On a mobile coconut dehusker, a hand valve of about 4 kg stands on a shelf, and this post carries the shelf from a foot plate. The plate's top is the datum: the shelf's underside is 330 mm above it, the valve's centre is 15 mm to one side of the post's axis and 45 mm behind it, and the operator's hand is 595 mm up. Normal lever force is 40 N, but someone may stumble against the lever with 400 N. Two M8 bolts hold the plate, 31 mm either side of the post's axis, and need room for a spanner. Forty are needed a year, for outdoor use.

The stumble governs: 400 N × 595 mm = 238 N m at the foot. A square hollow section resists it equally in both directions and needs only two square saw cuts.

I choose 25 × 25 × 3 mm in S235, 330 mm long. Its section modulus is about 1,475 mm³, so the stumble gives 238,000 / 1,475 = 161 MPa, below the 235 MPa yield. Under the normal 40 N the hand moves about 0.7 mm, so the lever feels firm.

The 25 mm width leaves 11 mm between the post and the corners of each M8 bolt head. Both ends are welded all round, which closes the tube, and the stand is painted as one piece.

The model, in OpenSCAD:

```openscad
// Stand post.

$fn = 96;

deck_z = 195;  // top of the machine's base frame over the ground; two plates lie between it and the post
stand_plate = [84, 50, 8];
stand_post = 25;
stand_wall = 3;
shelf_t = 5;
valve_at = [267, -65, 546];  // middle of the valve's base; its height is over the ground, and the hand on the lever stays 100 from the edges of the machine's blades
stand_z = deck_z + 2 * stand_plate[2];
w = stand_post;
h = stand_post;
wall = stand_wall;
length = valve_at[2] - shelf_t - stand_z;

module rounded_rectangle(width, height, r) {
    offset(r = r)
        square([width - 2 * r, height - 2 * r], center = true);
}

linear_extrude(height = length)
    difference() {
        rounded_rectangle(w, h, 2 * wall);
        rounded_rectangle(w - 2 * wall, h - 2 * wall, wall);
    }
```
